The bronze nut that drives a valve's spindle slides into a cast steel boss from below, and something must stop it from being pulled back out. Its upper end carries an M68x2 outside thread over the last 12 mm, level with the boss's top. Round it the boss has a pocket 90 mm wide and 12 mm deep, with a flat floor that starts at a 70 mm bore. The worst pull is 87 kN downward, when a wheel key forces the valve fully open. Nothing may stand above the boss, and a fitter must be able to tighten the piece, and undo it years later, from above. Make 400 a year.

The pocket leaves no room for a spanner round the outside, so this is a plain round nut driven from its top face. Two holes, 5 mm wide and 5 mm deep on a 79 mm circle, take a pin spanner.

It is steel C45, turned from hollow bar. Thread and bearing face are cut in one chucking, so the face sits square on the pocket's floor. The outside is 89 mm, 0.5 mm a side inside the pocket, and the 12 mm height ends flush with the boss.

Between the 70 mm bore and the edge chamfer the floor bears on 2,230 mm², so 87 kN gives 39 MPa. Along the thread, counting 10 mm of length and half of it as metal, shear is about 80 MPa. After tightening it is punch-locked.

The model, in CadQuery:

```python
"""Ring nut. Draws the bronze nut up into the boss, and holds it there when the valve is forced fully open."""

import cadquery as cq

RING_NUT_THREAD, RING_NUT_D, RING_NUT_H = 68, 89, 12
SPANNER_CIRCLE, SPANNER_HOLE, SPANNER_DEPTH = 79, 5, 5  # two holes for a pin spanner

result = (
    cq.Workplane("XY")
    .circle(RING_NUT_D / 2)
    .extrude(RING_NUT_H)
    .faces("<Z or >Z")
    .edges()
    .chamfer(0.5)
    .cut(cq.Workplane("XY").circle(RING_NUT_THREAD / 2).extrude(RING_NUT_H))
    .cut(
        cq.Workplane("XY", origin=(0, 0, RING_NUT_H))
        .pushPoints([(SPANNER_CIRCLE / 2, 0), (-SPANNER_CIRCLE / 2, 0)])
        .circle(SPANNER_HOLE / 2)
        .extrude(-SPANNER_DEPTH)
    )
)
```
